Each rear wheel of a pool robot turns on a fixed axle that projects from the plastic chassis. Measure from the inner face of the chassis wall, outward.

- The chassis offers a 9.9 mm hole through wall and boss, 19.6 mm long. It is open from inside during assembly.
- The wheel brings two plastic bushes of 10.2 mm bore, from 19.9 to 29.4 mm and from 30.4 to 39.9 mm.
- A 15 mm washer and an M5 screw keep the wheel on. It must turn freely and come off for service.
- At motor stall, a gear in the wheel pushes with 148 N upright and 54 N forward at 42 mm, and the track pulls forward with 122 N at 31 mm.
- The axle must neither turn nor be drawn out.
- Chlorinated water. 40,000 a year.

The axle is pressed in from inside, so a head can take any outward pull. The head is 15 mm across and 2.5 mm thick. The 10 mm shank is tight in the 9.9 mm hole, and a straight knurl over the first 12 mm under the head stops it turning. A smooth shank would have only its tight fit to hold it against the screw's torque, and that fit slackens as the plastic creeps. The knurl's 32 ridges stand 0.1 mm above the shank, 10.2 mm across. They bear on 32 x 12 x 0.1 = 38 mm2 of plastic at 5 mm radius, which at 40 MPa holds 38 x 40 x 5 = 7.6 N m. An M5 stainless screw is tightened to about 4 N m.

It ends 40.2 mm from the wall. The washer, screwed against that end, leaves the wheel about 0.6 mm of play in all, so tightening the screw can't clamp the wheel.

Bending is greatest where the boss ends. Upright, the gear gives 148 x 22.3 = 3.3 N m. Forward, gear and track give 54 x 22.3 + 122 x 11.3 = 2.6 N m, so together 4.2 N m. On a solid 10 mm section that is 43 MPa, low for stainless 316. The drilled hole for the thread is 14 mm deep plus its point, and stops short of this place.

At 40,000 a year, heading from wire wastes far less steel than turning the shank down from 15 mm bar. Rolling the knurl, drilling and tapping follow.

The model, in FreeCAD:

```python
"""Stub axle."""

import math
import FreeCAD as App
import Part
from FreeCAD import Vector

DRAFT = 0.6
WHEELBASE = 250
FRONT_RIBS, REAR_RIBS, TRACK_TEETH = 32, 36, 90
TRACK_PITCH = 2 * WHEELBASE / (TRACK_TEETH - (FRONT_RIBS + REAR_RIBS) / 2)
TRACK_IN = 109
BAND = 3.4
LUG = 2.2
REAR_R = REAR_RIBS * TRACK_PITCH / math.tau - BAND / 2
REAR_Z = REAR_R + BAND + LUG
RECESS_Z = 25
AXLE = 10
AXLE_TAP = 5
TAP_DEPTH = 11
TAP_DRILL_DEPTH = 14
BUSH_FLANGE = 1.5
END_PLAY = 0.3
STUB_HEAD_D = 15
STUB_HEAD = 2.5
STUB_KNURL = 12  # its length under the head
KNURL_D = 10.2
KNURL_RIDGES = 32
CHASSIS_IN = 95.2
KINK_Z = 12.5


def lean(height, angle=DRAFT):
    return height * math.tan(math.radians(angle))


def turned(corners):
    """A solid of revolution about z from (r, z) corners."""
    points = [Vector(r, 0, z) for r, z in corners]
    face = Part.Face(Part.makePolygon(points + points[:1]))
    return face.revolve(Vector(0, 0, 0), Vector(0, 0, 1), 360)


def tapped_hole(end, way):
    """M5 in the end of a shaft on the z axis, with the drill's point."""
    core = (AXLE_TAP - 0.8) / 2
    return turned([
        (0, end),
        (AXLE_TAP / 2, end),
        (AXLE_TAP / 2, end - way * TAP_DEPTH),
        (core, end - way * TAP_DEPTH),
        (core, end - way * TAP_DRILL_DEPTH),
        (0, end - way * (TAP_DRILL_DEPTH + core * 0.6)),
    ])


SHAFT_CHAMFER = 0.5


def inner_x(z):
    """The inside of the chassis' side wall at that height; it leans by the draft."""
    return CHASSIS_IN + lean(abs(z - KINK_Z))


STUB_SEAT_X = inner_x(REAR_Z - STUB_HEAD_D / 2)
STUB_LENGTH = round(TRACK_IN + RECESS_Z + BUSH_FLANGE + END_PLAY - STUB_SEAT_X, 1)


def stub_profile():
    r, head = AXLE / 2, STUB_HEAD_D / 2
    return [
        (0, -STUB_HEAD),
        (head - 0.5, -STUB_HEAD),
        (head, 0.5 - STUB_HEAD),
        (head, 0),
        (r, 0),
        (r, STUB_LENGTH - SHAFT_CHAMFER),
        (r - SHAFT_CHAMFER, STUB_LENGTH),
        (0, STUB_LENGTH),
    ]


def stub_knurl():
    """Straight ridges on the shank; they start inside the head."""
    crest = KNURL_D / 2
    points = [Vector(crest - 0.3, -0.3, -1), Vector(crest, 0, -1), Vector(crest - 0.3, 0.3, -1)]
    ridge = Part.Face(Part.makePolygon(points + points[:1])).extrude(Vector(0, 0, STUB_KNURL + 1))
    return [ridge.rotated(Vector(0, 0, 0), Vector(0, 0, 1), 360 * k / KNURL_RIDGES) for k in range(KNURL_RIDGES)]


def make_stub_axle():
    """Knurled under its head and pressed through the chassis from inside."""
    stub = turned(stub_profile()).multiFuse(stub_knurl()).removeSplitter()
    return stub.cut(tapped_hole(STUB_LENGTH, 1))


result = make_stub_axle()
Part.show(result)
```
